A solar panel's outermost cell strings, one above and one below its middle, deliver their current through a hole in the rear glass. One conductor must collect it and bring it to a terminal. Distances run outwards from the centre of the 12 mm hole.
- Thirty-two 0.3 mm wires, sixteen from each side, are soldered to its front face from 9 to 180 mm.
- It lies midway in a 10 mm gap between cells and stays 2 mm clear of them.
- The glass ends at 197 mm; live parts stay at least 10 mm inside.
- The terminal's pad spans 4.5 to 10 mm and faces rearwards, 10.5 mm behind the wires' solder plane. Its box is lowered over the conductor after lamination.
- Another live conductor uses the hole's opposite half.
- Current: 14.3 A, or 17.9 A with rear light.
- Make 2,000,000 a year, for 30 years at −40 to 85 °C.

One strip can do the whole job if its end turns up through the glass, which saves a joint inside the laminate. I bend it from soft copper, 6 × 0.3 mm, tinned for soldering. Six millimetres is all that the gap allows with 2 mm clear at each side.

The flat run is 179 mm long. It passes the last wire by about 2 mm and ends 15 mm from the glass edge. Current builds up along the 171 mm of wires, then runs in full through about 18 mm more to the pad, so the loss is 14.3² × 0.0172 × (0.171 / 3 + 0.018) / 1.8 = 0.15 W, or 0.23 W at 17.9 A.

The tail rises 3 mm from the hole's centre, which leaves the other half free and keeps its corners 1.6 mm from the glass. It stands straight while the box is lowered, with 1.35 mm between it and the pad's edge. Then it is folded outwards and lies on 5 mm of the pad for soldering. The bends have a 0.35 mm inside radius, which soft copper takes.

The model, in build123d:

```python
"""Lead ribbon, drawn with its tail folded.

x runs outwards from the tail's middle plane, 3 mm outwards from the hole's centre; z runs rearwards from the flat run's middle plane.
"""

from math import radians
from build123d import *

LIP_T = 3.5
GROOVE = 6
GLASS_T = 2
FILM_T = 0.5
CELL_Z = LIP_T + GROOVE / 2
REAR_Z = CELL_Z + FILM_T + GLASS_T
CELL_W = 182
CELL_T = 0.13
COLUMNS = 6
WIRES = 16
CELL_GAP, STRING_GAP, CENTRE_GAP = 2, 2.5, 10
COLUMN_PITCH = CELL_W + STRING_GAP
WIRE_PITCH = CELL_W / WIRES
WIRE_D = 0.3
CENTRE_RIBBON_W = CENTRE_GAP - 2 * CELL_GAP
RIBBON_T = 0.3
RIBBON_R = 0.5
RIBBON_OVER = 2
TAIL_X = 3
RIBBON_REACH = (WIRES - 1) * WIRE_PITCH / 2 + RIBBON_OVER  # from the middle of a string
EXIT_X = 367
BOND = 0.8
BOX_Z = REAR_Z + BOND
STRIP_T = 0.8
STRIP_Z = 6.3
PAD_END = 10
COLUMN_X = [(column - (COLUMNS - 1) / 2) * COLUMN_PITCH for column in range(COLUMNS)]
WIRE_Z = (CELL_T + WIRE_D) / 2
RIBBON_Z = CELL_Z - WIRE_Z + (WIRE_D + RIBBON_T) / 2
LEAD_RIBBON_L = round(COLUMN_X[-1] + RIBBON_REACH - EXIT_X - TAIL_X)
FOLD_H, FOLD_L = BOX_Z + STRIP_Z + STRIP_T + RIBBON_T / 2 - RIBBON_Z, PAD_END - TAIL_X - 0.5
TAIL_H = round(FOLD_H + FOLD_L - RIBBON_R * (2 - radians(90)), 1)  # before it is folded
folded = True
length = LEAD_RIBBON_L
tails = 1
folded = folded

tail = [(FOLD_L, FOLD_H), (0, FOLD_H), (0, 0)] if folded else [(0, TAIL_H), (0, 0)]
far = [(length - x, z) for x, z in reversed(tail)] if tails == 2 else [(length, 0)]
with BuildPart() as part:
    with BuildLine(Plane.XZ):
        FilletPolyline(*tail, *far, radius=RIBBON_R)
    with BuildSketch(Plane((tail[0][0], 0, tail[0][1]), x_dir=(0, 1, 0), z_dir=(1, 0, 0) if folded else (0, 0, 1))):
        Rectangle(CENTRE_RIBBON_W, RIBBON_T)
    sweep()

result = part.part
```
